This lid closes a small gearbox that turns a robot's side brush, and carries its motor on top. Positions are x, y in mm from the brush's axis; heights are from the gear room's floor. The case's rim is at 13.8, with walls 1.6 thick. The motor stands at (3.6, 6.7): nose 6.2 across, two M2 holes 17 apart on a line at 123 degrees from x. Pins of 2 mm end at 14.3 at (15.8, 14.6), where a gear's top is at 12.6, and at 13.2 at (15.8, -5.7), where it is at 9.15. The second of these gears has a radius of 16.6 between 5.3 and 9.15. The brush's own gear, with its top at 4.7, must not rise. Screws of 2.9 mm enter posts at (35, -19.5) and (-11.5, 22.5). The brush jams at 0.15 N m, which puts 12.5 N on the teeth of the second pin's gear. 500,000 are made a year.

The lid sets the motor's distance from the first gear and holds the free ends of both pins, so it needs a stiff material and moulded accuracy: glass-filled PA6, 1.6 mm thick.

Each pin gets a boss that ends 0.15 to 0.2 mm above its gear and so limits the end play. The seats are 2.06 mm across, loose enough to find the pins during assembly. The more heavily loaded pin sits 3.9 mm deep, the other 1.5.

A thin finger reaches down 8.8 mm to keep the brush's gear in place, with 0.3 mm of play. It can't stand on the brush's axis, because the second gear sweeps to within 0.2 mm of it. It stands 6 mm away on the far side.

Three short arcs, 1.4 mm deep, drop inside the case's wall and locate the lid before the two screws go in. The motor's nose fits a 6.3 mm hole, and its screws enter from below. The arc beside the motor starts at 135 degrees, which clears the 4 mm head of the screw at 123 degrees by 0.3 mm. From 130 degrees its corner would overlap the head by 0.25 mm, and the screw couldn't seat.

The model, in CadQuery:

```python
"""Side case lid, drawn in its place in the robot: the brush's axis is at (-107, -95), the gear room's floor at z = 31.4."""

import math
import cadquery as cq

WALL = 3
FINE, LAND = 0.6, 2.8  # draft of bosses, ribs and bores; length of a seat without any
BIG_HOLE = 3.2
SKIRT_FOOT = 26
STEP = SKIRT_FOOT + 0.3
STEP_TOP = STEP + WALL
CASE_WALL = 1.6
PINION = 12
WHEEL_TEETH = 46
MODULES = (0.5, 0.7, 0.8)
PIN_D = 2
PIN_L = 15.8
BRUSH_AT = (-107, -95)
SIDE_PIN_FEET = (-1.5, -2.6)
SIDE_Z, SIDE_ROOM, SIDE_TEETH = STEP_TOP + 2.1, 13.8, 30  # the gear room's floor and height, and the teeth of the brush's gear
SIDE_ANGLES, SIDE_SCREWS = (-20, 90, 213), [(-72, -114.5), (-118.5, -72.5)]
SIDE_MOTOR = dict(d=32, length=19.5, nose=6.2, shaft=2, reach=5.4, pitch=17, screw=2, rpm=12000)  # size 500


def tan(degrees):
    return math.tan(math.radians(degrees))


def away(centre, distance, degrees):
    return (centre[0] + distance * math.cos(math.radians(degrees)), centre[1] + distance * math.sin(math.radians(degrees)))


def bearing(a, b):
    return math.degrees(math.atan2(b[1] - a[1], b[0] - a[0]))


def hull(z, *circles):
    """The outline of a band drawn anticlockwise round circles (x, y, radius)."""
    pairs = list(zip(circles, circles[1:] + circles[:1]))
    leaves = [bearing(a, b) - math.degrees(math.acos((a[2] - b[2]) / math.dist(a[:2], b[:2]))) for a, b in pairs]
    band = cq.Workplane("XY", origin=(0, 0, z)).moveTo(*away(circles[0], circles[0][2], leaves[-1]))
    for k, (a, b) in enumerate(pairs):
        sweep = (leaves[k] - leaves[k - 1]) % 360
        band = band.threePointArc(away(a, a[2], leaves[k - 1] + sweep / 2), away(a, a[2], leaves[k]))
        band = band.lineTo(*away(b, b[2], leaves[k]))
    return band.close()


def slot(z, a, b, width):
    return hull(z, (*a, width / 2), (*b, width / 2))


def sector(r0, r1, a0, a1, at, z, height, draft):
    """A piece of a ring, hanging from z and narrowing on its way down by the draft."""
    inset, half = height * tan(draft), (a1 - a0) / 2
    ring = (
        cq.Workplane("XZ")
        .polyline([(r0, z), (r1, z), (r1 - inset, z - height), (r0 + inset, z - height)])
        .close()
        .revolve(360, (0, 0, 0), (0, 1, 0))
    )
    wedge = (
        cq.Workplane("XY", origin=(0, 0, z))
        .polyline([(0, 0), away((0, 0), 2 * r1, 180 - half), away((0, 0), 2 * r1, 180 + half)])
        .close()
        .extrude(-height, taper=draft)
    )
    return ring.intersect(wedge).rotate((0, 0, 0), (0, 0, 1), (a0 + a1) / 2 - 180).translate((*at, 0))


def boss(at, d, z0, z1, draft=0):
    """A round boss from z0 to z1, narrowing on its way by the draft."""
    return cq.Workplane("XY", origin=(*at, z0)).circle(d / 2).extrude(z1 - z0, taper=draft)


def seat(at, d, mouth, end):
    """A bore for a pin or bush: a lead-in, draft, and a straight land at the far end."""
    way, r = math.copysign(1, end - mouth), d / 2
    drafted = max(abs(end - mouth) - LAND, 0)
    wide = r + drafted * tan(FINE)
    taper = [(wide, mouth + way * 0.3), (r, mouth + way * drafted)] if drafted > 1 else [(r, mouth + way * 0.3)]
    profile = [(0, mouth - way * 0.01), (wide + 0.3, mouth - way * 0.01), *taper, (r, end), (0, end)]
    return cq.Workplane("XZ", origin=(*at, 0)).polyline(profile).close().revolve(360, (0, 0, 0), (0, 1, 0))


def holes(places, d, z0, z1):
    return cq.Workplane("XY", origin=(0, 0, z0)).pushPoints(places).circle(d / 2).extrude(z1 - z0)


def centres(module, teeth=WHEEL_TEETH, pinion=PINION):
    return module * (pinion + teeth) / 2


SIDE_SECOND = away(BRUSH_AT, centres(MODULES[2], SIDE_TEETH), SIDE_ANGLES[0])
SIDE_FIRST = away(SIDE_SECOND, centres(MODULES[1]), SIDE_ANGLES[1])
SIDE_MOTOR_AT = away(SIDE_FIRST, centres(MODULES[0]), SIDE_ANGLES[2])
SIDE_TOP = SIDE_Z + SIDE_ROOM
SIDE_MOTOR_SCREWS = [away(SIDE_MOTOR_AT, SIDE_MOTOR["pitch"] / 2, SIDE_ANGLES[2] + a) for a in (90, 270)]


def lid_rim(centre, r, a0, a1, wall, face):
    """An arc (centre, the case's radius, from, to) under a lid, which locates it in its case."""
    return sector(r - wall - 1.55, r - wall - 0.05, a0, a1, centre, face, 1.4, 10)


lid = hull(SIDE_TOP, (*BRUSH_AT, 14.8), (*SIDE_SECOND, 18.8), (*SIDE_FIRST, 14), (*SIDE_MOTOR_AT, 13)).extrude(CASE_WALL)
for at, centre in zip(SIDE_SCREWS, (SIDE_SECOND, SIDE_MOTOR_AT)):
    lid = lid.union(slot(SIDE_TOP, at, centre, 7).extrude(CASE_WALL))

lid = (
    lid.union(boss(SIDE_SECOND, 4.4, SIDE_TOP + 1, SIDE_Z + 9.3, FINE))
    .union(boss(SIDE_FIRST, 4.4, SIDE_TOP + 1, SIDE_Z + 12.8))
    .union(boss(away(BRUSH_AT, 6, 180), 2.6, SIDE_TOP + 1, SIDE_Z + 5, FINE))
)

# the motor's arc clears a screw's head
for arc in [(BRUSH_AT, 14.8, 170, 250), (SIDE_MOTOR_AT, 13, 135, 165), (SIDE_SECOND, 18.8, -80, 0)]:
    lid = lid.union(lid_rim(*arc, CASE_WALL, SIDE_TOP))

lid = (
    lid.cut(seat(SIDE_FIRST, PIN_D + 0.06, SIDE_Z + 12.8, SIDE_Z + SIDE_PIN_FEET[0] + PIN_L + 0.1))
    .cut(seat(SIDE_SECOND, PIN_D + 0.06, SIDE_Z + 9.3, SIDE_Z + SIDE_PIN_FEET[1] + PIN_L + 0.1))
    .cut(holes([SIDE_MOTOR_AT], SIDE_MOTOR["nose"] + 0.1, SIDE_TOP - 1, SIDE_TOP + 3))
    .cut(holes(SIDE_MOTOR_SCREWS, 2.3, SIDE_TOP - 1, SIDE_TOP + 3))
    .cut(holes(SIDE_SCREWS, BIG_HOLE, SIDE_TOP - 1, SIDE_TOP + 3))
)

result = lid
```
